This part carries the shoulder of a table-top rental robot, houses its motor and takes in the cables at the rear; 300 are needed a year. From the shoulder axis at table level, with x rearward, it meets M8 table screws at x = −88 and 188, y = ±73, and 6 mm dowels at (−88, −57) and (188, 57); a 130 mm drive plate seated at z = 252, with twelve M4 screws on 118 mm and a 4 mm dowel; an M36 conduit fitting on top at x = 124; and a 116 × 220 mm connector panel at the rear, centred at z = 128. Inside, it meets a cable bracket that lies on the rear wall at x = 161, held by two M4 screws through that wall at y = ±16.5, z = 233, and an M4 earth screw from below at x = 56; a 228 × 132 mm plate on six M4 screws closes it underneath. The drive loads it with 137 N m about the axis and 90 N m of tilting, its 92 mm wide motor unit must come out downward, the arm passes at z = 270, and a 26 mm stop sleeve under that arm, on a 118 mm radius and reaching down to z = 255, must be caught near ±132° from straight ahead. A 6 mm gauge pin under the arm, on an 89 mm radius, is laid against either side to zero the shoulder.

The load has to travel from a round seat down to four table screws, with an accessible room in between, so I make a hollow box on a flange. It is sand cast in A356 on its side round one core, with 1° of draft from the middle plane, then milled from below and above.

The body is 252 × 148 mm and 262 high. Walls are 7 mm; the rear is 11, because the connector panel is let in 3 mm. The 10 mm roof thickens to 24 under the shoulder, so 14 mm remain below the drive's seat for the M4 threads.

A 94 mm bore and a 202 × 106 mm hatch let the 92 mm motor unit out. The sides lie at y = ±74: the sleeve touches there when 118 × sin θ − 13 = 74, at 132.5°. On its way the sleeve's inner edge runs at 118 − 13 = 105 mm past the front corners, which reach 103.5; that leaves 1.5 mm, and a sand casting can stray by more. So the casting needs stock on these two corners, and on both sides from x = 30 to 100 for the sleeve and the gauge pin, and is milled there to the drawn size, 10 mm deep from the top. Under the foot a 2 mm relief leaves four corner pads at the screws.

The part in CadQuery (millimetres):

```python
"""Base."""

import math
import cadquery as cq

CLEARANCE = {3: 3.4, 4: 4.5, 5: 5.5, 8: 9}
LEAD_IN = 0.5
DRAFT = 1
CAST_RADIUS = 3
BRACKET_SHEET = 3
DOWEL = 4
DOWEL_DEPTH = (6, 8)
BASE_X, BASE_LENGTH, BASE_WIDTH, BASE_TOP = 50, 252, 148, 262
BASE_CORNER, BASE_WALL, BASE_REAR_WALL, BASE_ROOF, BASE_FLOOR = 4, 7, 11, 10, 14  # walls
BASE_DECK, BASE_DECK_END, BASE_ROOM_RADIUS = 24, 62, 6  # thick roof under the shoulder
FOOT_LENGTH, FOOT_WIDTH, FOOT_HEIGHT, FOOT_CORNER = 302, 170, 12, 12
FOOT_HOLE_PITCH, FOOT_SCREW = (276, 146), 8
FOOT_SEAT, FOOT_SEAT_X = 11.5, 127  # the drafted foot's ends are milled flat under the bolt heads, and run out blunt in the wall's fillet
FOOT_DOWEL, FOOT_DOWEL_Y, FOOT_DOWEL_DEPTH = 6, 57, 8  # two H7 holes from below locate the robot on its table
PAD_GAPS, PAD_HEIGHT = (232, 98), 2
HATCH, BOTTOM_PLATE, BOTTOM_SEAT, BOTTOM_SCREW_PITCH = (202, 106), (228, 132), 4.5, (216, 120)
WINDOW, REAR_PLATE, REAR_SEAT, WINDOW_Z, REAR_SCREW_PITCH = (94, 196), (116, 220), 173, 128, (104, 208)
OPENING_CORNER, PLATE_CORNER, PLATE_GAP, CAST_GAP = 10, 8, 0.5, 1.5
SHOULDER_SINK, SHOULDER_BORE = 10, 94  # the bore passes the motor with its plugs
EARTH_PAD_X, EARTH_PAD, EARTH_PAD_HEIGHT = 56, 14, 1.5  # under the deck
CONDUIT_X = 124
FITTING_THREAD = 36
CLAMP_REACH = 34
CLAMP_SCREW_PITCH = 33
BASE_BRACKET = (48, 34)
BASE_BRACKET_PAD = 54
BASE_BRACKET_SCREW_Y = 105
SHOULDER = dict(adapter=130, adapter_circle=118, adapter_screw=4, adapter_screws=12, adapter_start=15, adapter_dowel=90)


def sin(degrees):
    return math.sin(math.radians(degrees))


def cos(degrees):
    return math.cos(math.radians(degrees))


def tan(degrees):
    return math.tan(math.radians(degrees))


def ring(diameter, count, start=0.0, x=0.0):
    return [(x + diameter / 2 * cos(start + 360 * k / count), diameter / 2 * sin(start + 360 * k / count)) for k in range(count)]


def corners(pitch, x=0.0, y=0.0):
    return [(x + i * pitch[0] / 2, y + j * pitch[1] / 2) for i, j in ((-1, -1), (1, -1), (1, 1), (-1, 1))]


def adapter_holes(gear):
    return ring(gear["adapter_circle"], gear["adapter_screws"], gear["adapter_start"])


def adapter_dowel(gear):
    return ring(gear["adapter_circle"], 1, gear["adapter_dowel"])


def mirrored(points):
    """The same points, seen from the other face."""
    return [(x, -y) for x, y in points]


SHOULDER_SEAT_Z = BASE_TOP - SHOULDER_SINK
EARTH_PAD_Z = BASE_TOP - BASE_DECK - EARTH_PAD_HEIGHT
BASE_BRACKET_STEP = REAR_SEAT - CONDUIT_X - CLAMP_REACH
BASE_PAD_STEP = BASE_BRACKET_STEP - BRACKET_SHEET
FOOT_HOLES = corners(FOOT_HOLE_PITCH, BASE_X)
FOOT_DOWELS = corners((FOOT_HOLE_PITCH[0], 2 * FOOT_DOWEL_Y), BASE_X)[::2]
BOTTOM_HOLES = corners(BOTTOM_SCREW_PITCH) + [(0, s * BOTTOM_SCREW_PITCH[1] / 2) for s in (-1, 1)]
REAR_HOLES = corners(REAR_SCREW_PITCH) + [(s * REAR_SCREW_PITCH[0] / 2, 0) for s in (-1, 1)]
BASE_BRACKET_HOLES = [(s * CLAMP_SCREW_PITCH / 2, BASE_BRACKET_SCREW_Y) for s in (-1, 1)]


def top(z):
    """A face at height z that looks up."""
    return cq.Plane((0, 0, z), (1, 0, 0), (0, 0, 1))


def under(z):
    """A face at height z that looks down."""
    return cq.Plane((0, 0, z), (1, 0, 0), (0, 0, -1))


def rear(x):
    """A face at x that looks to the rear, centred on the window."""
    return cq.Plane((x, 0, WINDOW_Z), (0, 1, 0), (1, 0, 0))


REAR = rear(REAR_SEAT)


def moved_by(points, x):
    return [(px + x, py) for px, py in points]


def holes(face, points, diameter, depth):
    """The drilled volumes, from the face inwards."""
    return cq.Workplane(face).pushPoints(points).circle(diameter / 2).extrude(-depth)


def rounded_box(face, size, radius, at=(0, 0)):
    return cq.Workplane(face).moveTo(*at).rect(size[0] - 2 * radius, size[1] - 2 * radius).offset2D(radius)


def half_block(length, width, corner, height):
    """One side of a box; its ends lean back from the middle plane by the draft."""
    lean = width / 2 * tan(DRAFT)
    return (
        cq.Workplane("XY", origin=(BASE_X, 0, 0))
        .polyline([(-length / 2, 0), (length / 2, 0), (length / 2 - lean, width / 2), (lean - length / 2, width / 2)])
        .close()
        .extrude(height)
        .edges("|Z and >Y")
        .fillet(corner)
    )


def base_outside():
    """The base's skin, parted on its middle plane."""
    lean = FOOT_WIDTH / 2 * tan(DRAFT)
    end = (
        cq.Workplane("YZ", origin=(-FOOT_LENGTH, 0, 0))
        .polyline([(0, 0), (FOOT_WIDTH / 2, 0), (FOOT_WIDTH / 2, FOOT_HEIGHT), (0, FOOT_HEIGHT + lean)])
        .close()
        .extrude(2 * FOOT_LENGTH)
    )
    root = cq.selectors.BoxSelector(
        (BASE_X - BASE_LENGTH / 2, 1, FOOT_HEIGHT),
        (BASE_X + BASE_LENGTH / 2, BASE_WIDTH / 2 + 1, FOOT_HEIGHT + lean),
    )
    return (
        half_block(FOOT_LENGTH, FOOT_WIDTH, FOOT_CORNER, 2 * FOOT_HEIGHT)
        .intersect(end)
        .union(half_block(BASE_LENGTH, BASE_WIDTH, BASE_CORNER, BASE_TOP))
        .edges(root)
        .fillet(CAST_RADIUS)
        .mirror("XZ", union=True)
    )


def base_room():
    """The cored room inside the base."""
    front, rear_end = BASE_X - BASE_LENGTH / 2 + BASE_WALL, BASE_X + BASE_LENGTH / 2 - BASE_REAR_WALL
    deck, roof = BASE_TOP - BASE_DECK, BASE_TOP - BASE_ROOF
    side = (
        cq.Sketch()
        .polygon([(front, BASE_FLOOR), (rear_end, BASE_FLOOR), (rear_end, roof), (BASE_DECK_END + 2 * (roof - deck), roof),
                  (BASE_DECK_END, deck), (front, deck), (front, BASE_FLOOR)])
        .vertices()
        .fillet(BASE_ROOM_RADIUS + 2)
    )
    room = (
        cq.Workplane("XZ")
        .placeSketch(side)
        .extrude(BASE_WIDTH / 2 - BASE_WALL, taper=DRAFT)
        .faces("<Y")
        .edges()
        .fillet(BASE_ROOM_RADIUS - 1)
        .mirror("XZ", union=True)
    )
    earth_pad = cq.Solid.makeCone(EARTH_PAD / 2, EARTH_PAD / 2 + BASE_ROOM_RADIUS, 2 * BASE_ROOM_RADIUS,
                                  pnt=cq.Vector(EARTH_PAD_X, 0, EARTH_PAD_Z))
    # flat pad for the cable bracket, from the window up into the roof
    pad = rounded_box(rear(REAR_SEAT - BASE_PAD_STEP), (BASE_BRACKET_PAD, BASE_BRACKET[1]), CAST_RADIUS,
                      (0, (WINDOW[1] + BASE_BRACKET[1]) / 2)).extrude(BASE_WALL, taper=-30)
    return room.cut(cq.Workplane(obj=earth_pad)).cut(pad)


def rear_seat():
    """The cored recess for the connector plate."""
    return rounded_box(REAR, [v + 2 * CAST_GAP for v in REAR_PLATE], PLATE_CORNER + CAST_GAP).extrude(BASE_WALL)


def rear_window(reach=BASE_REAR_WALL):
    """The cored window behind it, drafted from the middle plane."""
    (width, height), lean = WINDOW, WINDOW[0] / 2 * tan(DRAFT)
    half = [(0, -height / 2), (width / 2, lean - height / 2), (width / 2, height / 2 - lean)]
    return (
        cq.Workplane(rear(REAR_SEAT - reach))
        .polyline(half + [(-y, -z) for y, z in half])
        .close()
        .extrude(2 * reach)
        .edges("|X")
        .edges("<Y or >Y")
        .fillet(OPENING_CORNER)
    )


base = base_outside().cut(base_room())

# relief between the four corner pads
middle = cq.Workplane("XY", origin=(BASE_X, 0, 0))
base = base.cut(middle.rect(PAD_GAPS[0], 2 * FOOT_WIDTH).extrude(PAD_HEIGHT))
base = base.cut(cq.Workplane("XY", origin=(BASE_X, 0, 0)).rect(2 * FOOT_LENGTH, PAD_GAPS[1]).extrude(PAD_HEIGHT))

# bolt holes with their seats, and the dowel holes
end = [(FOOT_SEAT_X - abs(y) * tan(DRAFT), y) for y in (-FOOT_WIDTH, 0, FOOT_WIDTH)]
kept = (
    cq.Workplane("XY", origin=(BASE_X, 0, FOOT_SEAT))
    .polyline(end + [(-x, -y) for x, y in end])
    .close()
    .extrude(FOOT_HEIGHT)
)
foot_seats = (
    cq.Workplane("XY", origin=(BASE_X, 0, FOOT_SEAT))
    .rect(2 * FOOT_LENGTH, 2 * FOOT_WIDTH)
    .extrude(FOOT_HEIGHT)
    .cut(kept)
)
base = (
    base.cut(foot_seats)
    .cut(holes(under(0), FOOT_HOLES, CLEARANCE[FOOT_SCREW], 2 * FOOT_HEIGHT))
    .cut(holes(under(0), mirrored(FOOT_DOWELS), FOOT_DOWEL, FOOT_DOWEL_DEPTH))
)

# hatch and rear window with the seats of their plates
seat = [v + 2 * PLATE_GAP for v in BOTTOM_PLATE]
base = (
    base.cut(rounded_box(top(0), seat, PLATE_CORNER + PLATE_GAP, (BASE_X, 0)).extrude(BOTTOM_SEAT))
    .cut(rounded_box(top(0), HATCH, OPENING_CORNER, (BASE_X, 0)).extrude(2 * BASE_FLOOR))
    .cut(holes(under(BOTTOM_SEAT), moved_by(BOTTOM_HOLES, BASE_X), 4, BASE_FLOOR))
    .cut(rear_seat())
    .cut(rear_window())
    .cut(holes(REAR, REAR_HOLES, 4, BASE_REAR_WALL))
    .cut(holes(REAR, BASE_BRACKET_HOLES, CLEARANCE[4], BASE_BRACKET_STEP))
)

# seat of the shoulder adapter, threads of its screws, the earth screw and the conduit fitting
lead_in = cq.Solid.makeCone(SHOULDER["adapter"] / 2 - LEAD_IN, SHOULDER["adapter"] / 2 + LEAD_IN, 2 * LEAD_IN,
                            pnt=cq.Vector(0, 0, BASE_TOP - 2 * LEAD_IN))
base = (
    base.cut(holes(top(BASE_TOP), [(0, 0)], SHOULDER["adapter"], SHOULDER_SINK))
    .cut(cq.Workplane(obj=lead_in))
    .cut(holes(top(BASE_TOP), [(0, 0)], SHOULDER_BORE, 2 * BASE_DECK))
    .cut(holes(top(BASE_TOP), adapter_holes(SHOULDER) + [(EARTH_PAD_X, 0)], SHOULDER["adapter_screw"], 2 * BASE_DECK))
    .cut(holes(top(SHOULDER_SEAT_Z), adapter_dowel(SHOULDER), DOWEL, DOWEL_DEPTH[0]))
    .cut(holes(top(BASE_TOP), [(CONDUIT_X, 0)], FITTING_THREAD, 2 * BASE_ROOF))
)

result = base
```
